Two upright sides, 320 mm apart outside, carry a hose reel's spool on an axle 317 mm above the floor; design one side. Measured from the axle, it takes a flange bearing (68 mm barrel, three M10 bolts at 45 mm radius, one straight below). One side holds a spring case by M6 bolts at ±208 mm across and ±19 mm up. The other holds a latch plate by M6 bolts ±55 mm across, 87 and 175 mm below, with an M10 stud 110 mm and an M6 stud end 180 mm below. Cross members join it by M6 bolts at both ends, 628 mm apart, 17 mm in from its outer face and 18, 44, 138 and 366 mm above the floor. A foot rail is spot-welded along its lower outside edge. The spring's torque is 24 N m. A toothed ring of 88 mm radius turns 41 mm inside the outer face, and fingers need 25 mm beside it. Outdoor use; 3,000 a year.

The cross members need bolting faces square to the panel, so this is a folded sheet: 2.66 mm mild steel, laser cut and bent, then powder coated once the foot rail is welded on. The end flanges are 28 mm deep. Their 7 mm holes, 17 mm in, start 8 mm clear of the bend.

A third flange stiffens the top edge. It is only 15 mm deep, which leaves 41 − 15 = 26 mm beside the toothed ring. The corners between flanges stay open, so nothing needs welding there.

The two sides carry different things, but all the holes are symmetrical about the vertical through the axle. I cut every hole in every panel, and one piece serves both sides. The bearing's barrel gets a 71 mm hole, M10 bolts 11 mm and M6 bolts 7 mm. At 381 mm high, the panel ends 15 mm above the top bolts.

The model, in FreeCAD:

```python
"""Side panel."""

import math

import FreeCAD as App
import Part
from FreeCAD import Vector

LENGTH, HEIGHT, AXLE_Z = 628, 381, 317
WIDTH = 320  # over the panels
SHEET, BEND_R = 2.66, 2.7
BEND_OUT = SHEET + BEND_R
FLANGE, TOP_FLANGE = 28, 15  # the top one leaves a finger's 25 to the lock ring
CORNER_RELIEF = 0.5  # open corners between the flanges
TOP_BOLT_Z = 366
BOTTOM_Z, BOTTOM_BOLT_PITCH = 31, 26
BOLT_Y = WIDTH / 2 - 17
M10_HOLE = 11
FRAME_HOLE = 7
GUIDE_Z = 91
PLATE_BOLT_PITCH = 2 * (GUIDE_Z - BOTTOM_Z) - BOTTOM_BOLT_PITCH
BEARING_BOLT_R = 45
BEARING_HOLE = 71
PAWL_AT = 110
LATCH_AT = 131
LATCH_BOLTS = (88, 110)
POST_AT = 180
EAR_BOLT_X = 208
EAR_BOLT_PITCH = 38


def bent_block(length, depth, height, y, z, radius, at_sides):
    """Block with its back edges rounded, the upright ones at the sides or else the top one."""
    block = Part.makeBox(length, depth, height, Vector(-length / 2, y, z))
    back = [e for e in block.Edges if abs(e.CenterOfMass.y - y) < 0.01]
    if at_sides:
        edges = [e for e in back if abs(abs(e.CenterOfMass.x) - length / 2) < 0.01]
    else:
        edges = [e for e in back if abs(e.CenterOfMass.z - z - height) < 0.01]
    return block.makeFillet(radius, edges)


def folded(length, depth, height, z, bends):
    """Block with its back on y = 0 and its bottom at z, less the space inside the sheet."""
    side, top = bends
    outer = bent_block(length, depth, height, 0, z, BEND_OUT, side > 0)
    inner = bent_block(length - 2 * side, depth - SHEET, height - top, SHEET, z, BEND_R, side > 0)
    return outer.cut(inner)


FLANGE_HOLE_ZS = (BOTTOM_Z - BOTTOM_BOLT_PITCH / 2, BOTTOM_Z + BOTTOM_BOLT_PITCH / 2, GUIDE_Z + PLATE_BOLT_PITCH / 2, TOP_BOLT_Z)


def panel_holes():
    """Holes about the axle. Both panels have all of them, so that one piece serves both sides."""
    holes = [(0, 0, BEARING_HOLE)]
    for angle in (270, 30, 150):
        a = math.radians(angle)
        holes.append((BEARING_BOLT_R * math.cos(a), BEARING_BOLT_R * math.sin(a), M10_HOLE))
    holes.append((0, -PAWL_AT, M10_HOLE))
    holes.append((0, -POST_AT, FRAME_HOLE))
    for i in (-1, 1):
        for j in (-1, 1):
            holes.append((i * EAR_BOLT_X, j * EAR_BOLT_PITCH / 2, FRAME_HOLE))
            holes.append((i * LATCH_BOLTS[1] / 2, -LATCH_AT + j * LATCH_BOLTS[0] / 2, FRAME_HOLE))
    return [
        Part.makeCylinder(d / 2, 3 * SHEET, Vector(x, -SHEET, AXLE_Z + z), Vector(0, 1, 0))
        for x, z, d in holes
    ]


sides = folded(LENGTH, FLANGE, HEIGHT - BEND_OUT - CORNER_RELIEF, 0, (SHEET, 0))
top = folded(LENGTH - 2 * (BEND_OUT + CORNER_RELIEF), TOP_FLANGE, HEIGHT - AXLE_Z, AXLE_Z, (0, SHEET))
flange_holes = [
    Part.makeCylinder(FRAME_HOLE / 2, 2 * LENGTH, Vector(-LENGTH, WIDTH / 2 - BOLT_Y, z), Vector(1, 0, 0))
    for z in FLANGE_HOLE_ZS
]

result = sides.fuse(top).removeSplitter().cut(panel_holes() + flange_holes).removeSplitter()
Part.show(result)
```
